- Covers the joint between upper and lower skins along the leading edge of a wing's centre section.
- Datum: y aft from the leading edge, z up from the wing's flat underside, in mm.
- The skins are 0.2 thick and meet at y = 0, z = 7.3.
- The nose is rounded to a radius of 4 above the joint and 3 below it.
- The centre section is 800 long. Outer wings butt against both ends and are pulled off often.
- It meets rain, grass and the airstream, and must not disturb the flow with a high step.
- 120 a year.

Two film edges meeting at the very front of the wing would peel in grass, so the joint needs a lap on the outside. PET film of 0.1 mm is tough and leaves only a low step.

The strip reaches back to y = 22 on top and y = 14 below. Both skins get a bonding width many times the film's thickness, and the rear edges lie away from the first impact.

Film forced cold round radii of 3 and 4 mm would keep pulling at its glue. I therefore cut it flat and bend it hot to the nose's shape, so that it rests there without spring. It is 799.4 mm long: 0.3 mm short at each end, so that the outer wings do not catch it.

The part in FreeCAD (millimetres):

```python
"""Centre nose tape."""

import math
import FreeCAD as App
import Part
from FreeCAD import Vector

SEAM = 0.3
CHORD = 225
JOINT_X = 400
UPPER = [(CHORD, 0.5, 0), (116.5, 26.3, 400), (45, 26.3, 180), (10.5, 19, 38), (0, 9.6, 4), (0, 7.3, 0)]
LOWER = [UPPER[-1], (0, 4.6, 3), (7.5, 1.7, 25), (36, 0, 400), (CHORD, 0, 0)]
NOSE_TAPE = (22, 14)
STRIP_THICK = 0.1


def contour(corners, inset=0.0):
    """Straights and arcs along rounded corners, moved inward by inset."""
    points = [Vector(0, u, v) for u, v, _ in corners]
    ways = [(b - a).normalize() for a, b in zip(points, points[1:])]
    inward = [Vector(0, -way.z, way.y) * inset for way in ways]
    edges, last = [], points[0] + inward[0]
    for k in range(1, len(points) - 1):
        turn = ways[k - 1].getAngle(ways[k])
        leg = corners[k][2] * math.tan(turn / 2)
        start, end = points[k] - ways[k - 1] * leg + inward[k - 1], points[k] + ways[k] * leg + inward[k]
        half = (end - start) * 0.5
        middle = start + half + Vector(0, half.z, -half.y) * math.tan(turn / 4)
        edges += [Part.LineSegment(last, start).toShape(), Part.Arc(start, middle, end).toShape()]
        last = end
    return [*edges, Part.LineSegment(last, points[-1] + inward[-1]).toShape()]


def cut_short(corners, start, end):
    """The part of a contour between two places along the chord, each on a straight."""
    def at(y):
        a, b = next((a, b) for a, b in zip(corners, corners[1:]) if min(a[0], b[0]) < y < max(a[0], b[0]))
        return y, a[1] + (b[1] - a[1]) * (y - a[0]) / (b[0] - a[0]), 0

    return [at(start), *[corner for corner in corners if min(start, end) < corner[0] < max(start, end)], at(end)]


NOSE = [*cut_short(UPPER, NOSE_TAPE[0], 1)[:-1], UPPER[-2], LOWER[1], *cut_short(LOWER, 1, NOSE_TAPE[1])[1:]]

length = 2 * JOINT_X

outer, inner = contour(NOSE, -STRIP_THICK), contour(NOSE)
ends = [
    Part.LineSegment(outer[0].Vertexes[0].Point, inner[0].Vertexes[0].Point).toShape(),
    Part.LineSegment(outer[-1].Vertexes[-1].Point, inner[-1].Vertexes[-1].Point).toShape(),
]
profile = Part.Face(Part.Wire(Part.sortEdges([*outer, *inner, *ends])[0]))
profile.translate(Vector(SEAM - length / 2, 0, 0))

result = profile.extrude(Vector(length - 2 * SEAM, 0, 0))
Part.show(result)
```
